We need 20,000 covers a year for the upper cable room of a three-pole fuse switch. Opening the switch draws an arc in each upper jaw. The cover must turn each pole's arc gas into that room, away from the hand in front.

X is from the centre, Y up from the fuses' middle, Z from the mounting plate.

- Arc hoods at X 0 and ±82 open upward at Y 90. They are 28 mm wide, Z 84 to 105, with clips 36 mm across up to Y 97.
- A deck lies at Z 84 up to Y 123. The shut front cover allows Z 110 up to Y 105, then Z 90.
- The base is 250 mm wide and ends at Y 126, or Y 123 beyond Z 66. Its side walls, inner faces at X ±122.4, have 5 mm through holes at Y 117, Z 73. Phase walls stand at X ±41; up to Z 82 they run to Y 126.
- Cables up to 300 mm² enter from above, already connected. Their lugs lie on live copper at Z 33.5, which ends at Y 123.5.
- Exclude a 12 mm finger.

A cowl with 2 mm walls laps each hood's mouth by 6 mm. Its end wall turns the gas back to the deck, and a passage of 4 × 39 = 156 mm² leads it under the front cover into the cable room. The passage's roof ends at Z 89.5, just below that cover. Ribs carry the phase walls on between the poles' cables.

Grooves 1 mm deep score the top wall, so the fitter breaks out an entry 28 or 42 mm wide to suit the cable. The entries open to the back, which lets the cover go on over connected cables. But behind the cable, that leaves an entry open from Z 0 to about Z 33, 28 or 42 mm wide, and a finger would reach live copper 40 mm inside. So a plate of 1 mm V0 polycarbonate, 48 × 32 mm, closes each entry there. Guides inside the top wall could take it only from the back, where the mounting plate is in the way. Instead it lies on top of the wall: once the cover is on, the fitter bows the plate and slips its ends under two lips. The entry's rim carries it when a finger pushes. Beside a 30 mm cable in the wide entry, the largest gap at the plate is about 10 mm. The switch's parts list gains three of these plates, and they must come out before the cover does.

Two fingers inside the base's side walls carry 4.6 mm pegs that snap 0.8 mm into the holes. Pushed in from outside, they let go.

It is injection moulded in PA6-GF30 V0, an insulator. The cowls and cable rooms open to the back, so one core forms them; a slide forms the scored top, and the gaps under its lips open to the back too. Two T-slots run beside the middle entry.

The part in CadQuery (millimetres):

```python
"""Top terminal cover."""

from math import radians, tan
import cadquery as cq

HALF, PITCH, MIDDLE = 125, 82, 132
POLES, BETWEEN, SIDES = (-PITCH, 0, PITCH), (-PITCH / 2, PITCH / 2), (-1, 1)
WALL, THIN, PLAY, DRAFT = 2.5, 2, 0.2, 0.5  # inside corners of the mouldings are sharp
LEAN = tan(radians(DRAFT))
BASE_Y = (-127, 126)
RIM = 90
RIM_END = 123
STEP_Z = 66
FLOOR, INSIDE = (28, 30.5), 122
PIVOT_Z = 73
PEG_Y = 117
PEG_HOLE = 5
UPPER_TOP = 84
HOOD_END = 90
CAP_X = 125.5
CAP_STEP = 158
CAP_TOP = 164
CAP_Z = 70
CHANNEL_X, CHANNEL_W, CHANNEL_NECK, CODE_X, STUB_AT = 32.5, 10, 4, 117, (28, 30)
LEG_X = (120.2, 122.1)
BARB = 0.8
SCORE_X, SCORE_Z, SCORE_W, SCORE_DEEP = (14, 21), (36, 49, 61), 1, 1
LIP_X, LIP_Y, LIP_Z = (22.5, 24.3, 25.8), (165.5, 167), 20  # they hold a plate of 48 x 32 x 1
DUCT_X = 21.5
COWL_Y = (84, 103)
COWL_TOP = 107.3


def about(middle, size):
    return middle - size / 2, middle + size / 2


def box(xs, ys, zs):
    return cq.Workplane(origin=(xs[0], ys[0], zs[0])).box(xs[1] - xs[0], ys[1] - ys[0], zs[1] - zs[0], centered=False)


def block(xs, ys, zs):
    """The same, narrowing toward the end of the span in Z."""
    width, depth, height = xs[1] - xs[0], ys[1] - ys[0], abs(zs[1] - zs[0])
    inset = height * LEAN
    # the wedge narrows along its local Y, which points to the front or the back
    plane = cq.Plane(
        origin=(sum(xs) / 2, sum(ys) / 2, zs[0]),
        xDir=(1, 0, 0),
        normal=(0, -1 if zs[1] > zs[0] else 1, 0),
    )
    return cq.Workplane(plane).wedge(
        width, height, depth, inset, inset, width - inset, depth - inset, centered=(True, False, True)
    )


def pair(shape):
    """A feature and its twin on the left."""
    return shape.union(shape.mirror("YZ"))


def duct(wall):
    """A cowl over a hood's mouth: it covers the hood's steel arc plates and turns the arc gas into its own pole's cable room; with a wall, the room in it"""
    xs, deck = (wall - DUCT_X, DUCT_X - wall), UPPER_TOP + PLAY
    cowl = block(xs, (COWL_Y[0] - wall, COWL_Y[1] - wall), (deck, COWL_TOP - wall))
    return cowl.union(block(xs, (HOOD_END, CAP_STEP - 1), (deck, RIM - max(wall, 0.5))))


rise = RIM * LEAN
inner, rib = CAP_X - THIN, CHANNEL_W / 2 + 1.5

profile = (
    cq.Workplane("YZ")
    .polyline([
        (BASE_Y[1], 0), (CAP_TOP, 0), (CAP_TOP, CAP_Z), (CAP_STEP + PLAY, CAP_Z), (CAP_STEP, RIM), (RIM_END, RIM),
        (RIM_END + PLAY, STEP_Z + PLAY), (BASE_Y[1], STEP_Z + PLAY),
    ])
    .close()
    .extrude(MIDDLE, both=True)
)
cap = (
    block((-CAP_X, CAP_X), (RIM_END - 5, CAP_TOP + 5), (0, RIM))
    .intersect(profile)
    .edges("|Y and >Z")
    .fillet(1.2)
    .cut(block((-inner, inner), (RIM_END - 5, CAP_STEP - THIN + rise), (0, RIM - THIN)))
)
for xs in ((-inner, -CHANNEL_X - rib), (rib - CHANNEL_X, CHANNEL_X - rib), (CHANNEL_X + rib, inner)):
    cap = cap.cut(block(xs, (BASE_Y[1], CAP_TOP - THIN + 0.2), (0, CAP_Z - THIN)))

cowl = duct(0).cut(duct(THIN))
for x in POLES:
    cap = cap.union(cowl.translate((x, 0, 0)))

# T-slots and stubs for an extension shroud
stub = cq.Workplane("XZ", origin=(0, CAP_TOP, 0)).moveTo(*STUB_AT).circle(3 / 2).extrude(-3)
cap = (
    cap.cut(pair(block(about(CHANNEL_X, CHANNEL_W), (CAP_STEP + PLAY, CAP_TOP - 1.2), (CAP_Z, 0))))
    .cut(pair(box(about(CHANNEL_X, CHANNEL_NECK), (CAP_TOP - 3, CAP_TOP), (0, CAP_Z))))
    .union(pair(stub))
    .cut(pair(box(about(CODE_X, 7), about(CAP_STEP + 2.2, THIN), (CAP_Z - THIN, CAP_Z))))
)

# break-out lines of the three cable entries, narrow and wide
front, top = (CAP_TOP - SCORE_DEEP, CAP_TOP), (CAP_Z - SCORE_DEEP, CAP_Z)
for x in POLES:
    for s in SIDES:
        for dx, z in zip(SCORE_X, (SCORE_Z[-1] + SCORE_W / 2, CAP_Z)):
            cap = cap.cut(box(about(x + s * dx, SCORE_W), front, (0, z)))
        cap = cap.cut(box(about(x + s * SCORE_X[1], SCORE_W), (CAP_STEP + PLAY, CAP_TOP), top))
    for dx, z in zip((SCORE_X[1], SCORE_X[0], SCORE_X[0]), SCORE_Z):
        cap = cap.cut(box(about(x, 2 * dx), front, about(z, SCORE_W)))
    cap = cap.cut(box(about(x, 2 * SCORE_X[1]), (CAP_STEP + PLAY, CAP_STEP + PLAY + SCORE_W), top))

# lips on top of the wall: a plate bowed in under them closes the entry behind its cable
edge, post, side = LIP_X
lips = pair(
    block((edge, side), LIP_Y, (LIP_Z, 0)).union(block((post, side), (CAP_TOP - 0.5, LIP_Y[1] - 0.5), (LIP_Z, 0)))
)
for x in POLES:
    cap = cap.union(lips.translate((x, 0, 0)))

# phase ribs, and fingers whose pegs snap into the base
for x in BETWEEN:
    for y, z in ((BASE_Y[1], FLOOR[0]), (RIM_END + PLAY, UPPER_TOP - THIN + PLAY)):
        cap = cap.union(block(about(x, WALL), (y, CAP_STEP - 0.5), (RIM - THIN, z)))
cap = (
    cap.union(pair(block((LEG_X[0], inner), (RIM_END + 0.5, RIM_END + 4), (RIM - THIN, RIM - 8))))
    .union(pair(block(LEG_X, (PEG_Y - 4, RIM_END + 3), (RIM - 0.5, RIM - 8))))
    .union(pair(block(LEG_X, about(PEG_Y, 8), (RIM - 0.5, PIVOT_Z - 4))))
)

tip = INSIDE + (PIVOT_Z - FLOOR[1]) * LEAN + BARB
ramp = (
    cq.Workplane(origin=(0, 0, PIVOT_Z - 3))
    .polyline([(LEG_X[1] - 0.3, PEG_Y - 3), (HALF, PEG_Y - 3), (tip, PEG_Y)])
    .close()
    .extrude(6)
)
peg = (
    cq.Workplane("YZ", origin=(LEG_X[1] - 1, 0, 0))
    .moveTo(PEG_Y, PIVOT_Z)
    .circle(PEG_HOLE / 2 - PLAY)
    .extrude(tip - LEG_X[1] + 1)
    .cut(ramp)
)
cap = cap.union(pair(peg))

result = cap
```
